In a robot's joint, this shaft carries the motor's rotor and turns the reducer's wave generator. A slower axle, 15 mm across, runs through its middle.

Positions are from the rotor's free end:

- Rotor: bore 26 mm, from 0 to 14.
- Small bearing, 15 × 21 × 4, between shaft and axle: 0 to 4. Its outer ring turns with the shaft.
- Large bearing, 25 × 32 × 4: 27.5 to 31.5. Its inner ring turns with the shaft.
- Wave generator: bore 20 mm, from 33 to 39.3.
- Between rotor and large bearing, stay within 32 mm diameter.

It runs at up to 3,750 rpm with 0.42 N m, and 1.1 N m at peak. Eight a year.

Its neighbours' bores step down from 26 to 25 to 20 mm, so the rotor goes on from one end and the bearing and generator from the other. The shaft is turned to suit, from both ends in a collet.

A 29 mm collar stops the rotor at 14 mm. Behind it the shaft drops to 27 mm, and that step stops the large bearing. The bearing seats are 0.005 mm tight a side. Rotor and generator get 0.015 to 0.02 mm of play for a bond: at 1.1 N m the generator's bond sees only 1,100 / (396 × 10) = 0.3 MPa.

Inside, the small bearing sits in a 21 mm counterbore. Behind it a relief, 18.5 mm across, keeps the shaft off the inner ring. The rest of the bore is 16 mm, 0.5 mm clear of the axle.

That leaves a 2 mm wall under the generator. Torque barely loads it, but it must stay round; I take 7075 for its strength at low inertia.

The part in CadQuery (millimetres):

```python
"""Input shaft, along z: the rotor's free end, the brief's zero, is at z = 7.5, and the generator's end at z = 46.8."""

import math
import cadquery as cq

SLIP = 0.015
M7 = 0.005
K5 = 0.005
STATOR_Z = 7.5
STACK = 14
ROTOR_IN = 13
SPLINE_Z = 40
SPLINE_W = 6.8
SPLINE_END = SPLINE_Z + SPLINE_W
INPUT_SHAFT = [(10.5 - M7, STATOR_Z, 0.3), (ROTOR_IN - SLIP, STATOR_Z, 0.4), (ROTOR_IN - SLIP, STATOR_Z + STACK), (14.5, STATOR_Z + STACK), (14.5, 24), (13.5, 25), (13.5, 35), (12.5 + K5, 35), (12.5 + K5, 40.5, 0.3),
               (9.98, 40.5), (9.98, SPLINE_END, 0.4), (8, SPLINE_END), (8, 13), (9.25, 12.5), (9.25, 11.5), (10.5 - M7, 11.5)]


def corners(profile):
    """A profile's points, with its chamfers drawn out."""
    points = []
    for k, (r, z, *edge) in enumerate(profile):
        for nr, nz, *_ in (profile[k - 1], profile[(k + 1) % len(profile)]) if edge else ():
            t = edge[0] / math.hypot(nr - r, nz - z)
            points.append((r + (nr - r) * t, z + (nz - z) * t))
        if not edge:
            points.append((r, z))
    return points


result = cq.Workplane("XZ").polyline(corners(INPUT_SHAFT)).close().revolve(360, (0, 0, 0), (0, 1, 0))
```
